Where a flat lead of three 1.5 mm cores leaves a servo's metal case, something must seal the opening against dust and splashes, protect the lead from the edge and take a pull on it. The case wall is 1.8 mm thick, with a notch 6.2 mm wide and 3.5 mm high that is open at the wall's lower edge, where the bottom cover and its seal close it; measured from that edge, the lead's centre is at 1.9 mm, the bottom cover's floor is at −3.4 mm, and a circuit board 1 mm thick, centred at −1.3 mm, ends in a 5 mm wide tab that reaches within 1 mm of the wall and needs support there. Inside the wall 3.1 mm of depth is free, as far as two ribs of the bottom cover that take a push on the lead, and outside it 8 mm; the order is for 20,000 a year.

Sealing and grip both call for rubber, and nitrile stands the gear grease. The neck is 6.5 × 3.8 mm, 0.3 mm over the notch each way, so closing the case squeezes it onto the lead.

Outside, a 1 mm flange covers the notch's edges, and a nose 4.2 mm long tapers from 6.9 × 3.6 to 6 × 3 mm, which spreads the lead's bend. Inside, a flange 11 mm wide and 3 mm thick overlaps the notch by 2.4 mm on each side and takes a pull, with the lead bonded into its hole.

That flange continues downward as a foot, 2.4 mm thick, which stands on the bottom cover. Its slot of 4.85 × 0.85 mm grips the board's 5 × 1 mm tab and holds that end without a screw. Lead hole and slot run the same way, so one slide with two blades forms both in the mould.

CAD program (CadQuery, mm):

```python
"""Grommet. Along X from the outer face of the case, centred on the lead."""

import cadquery as cq

BODY_L = 65.8
CASE_Z = 5
PLATE_Z = 35
CASE_WALL = 1.8
BASE_FLOOR_Z = 1.6
LEAD_Z, CORE_D = 6.9, 1.5
FLANGE_W, FLANGE_H, FLANGE_T = 7.2, 3.8, 1
NOSE_L, NOSE_ROOT, NOSE_TIP, GROMMET_R = 4.2, (6.9, 3.6, 0.5), (6, 3, 1.1), 0.5  # width, height and corner radius
NOTCH_W, NOTCH_H, NECK_SQUEEZE = 6.2, 3.5, 0.3  # the notch squeezes the neck onto the lead, and the lower seal runs under it
INNER_FLANGE_W, INNER_FLANGE_H, INNER_FLANGE_T = 11, 5, 3  # takes a pull on the lead
FOOT_T, TAB_SQUEEZE = 2.4, 0.15  # the flange's foot stands on the bottom cover, and its slot grips the board's tab
INNER_FLANGE_X = BODY_L / 2 - CASE_WALL - INNER_FLANGE_T
MOTOR_L = 30.8
BOARD_T = 1
BOARD_TAB_W = 5
BOARD_Z = PLATE_Z - MOTOR_L - BOARD_T


def rounded_rect(width, height, radius):
    return cq.Sketch().rect(width, height).vertices().fillet(radius)


def grommet_openings():
    """The hole of the lead and the slot of the board's tab, at the grommet's inner face."""
    return (
        cq.Workplane("YZ", origin=(INNER_FLANGE_X - BODY_L / 2, 0, 0))
        .slot2D(3 * CORE_D, CORE_D)
        .center(0, BOARD_Z + BOARD_T / 2 - LEAD_Z)
        .rect(BOARD_TAB_W - TAB_SQUEEZE, BOARD_T - TAB_SQUEEZE)
    )


flange = cq.Workplane("YZ").placeSketch(rounded_rect(FLANGE_W, FLANGE_H, GROMMET_R)).extrude(FLANGE_T)
nose = (
    cq.Workplane("YZ", origin=(FLANGE_T, 0, 0))
    .placeSketch(
        rounded_rect(*NOSE_ROOT),
        rounded_rect(*NOSE_TIP).moved(cq.Location(cq.Vector(0, 0, NOSE_L))),
    )
    .loft()
)

# Neck, inner flange and foot
neck = (
    cq.Workplane("YZ", origin=(0, 0, CASE_Z - LEAD_Z + (NOTCH_H + NECK_SQUEEZE) / 2))
    .rect(NOTCH_W + NECK_SQUEEZE, NOTCH_H + NECK_SQUEEZE)
    .extrude(-CASE_WALL)
)
inner_flange = (
    cq.Workplane("YZ", origin=(-CASE_WALL, 0, CASE_Z - LEAD_Z + INNER_FLANGE_H / 2))
    .placeSketch(rounded_rect(INNER_FLANGE_W, INNER_FLANGE_H, GROMMET_R))
    .extrude(-INNER_FLANGE_T)
)
foot = (
    cq.Workplane("YZ", origin=(INNER_FLANGE_X - BODY_L / 2, 0, (BASE_FLOOR_Z - LEAD_Z) / 2))
    .placeSketch(rounded_rect(INNER_FLANGE_W, LEAD_Z - BASE_FLOOR_Z, GROMMET_R))
    .extrude(FOOT_T)
)

grommet = (
    flange.union(nose)
    .union(neck)
    .union(inner_flange)
    .union(foot)
    .cut(grommet_openings().extrude(INNER_FLANGE_T + CASE_WALL + FLANGE_T + NOSE_L))
)

result = grommet
```
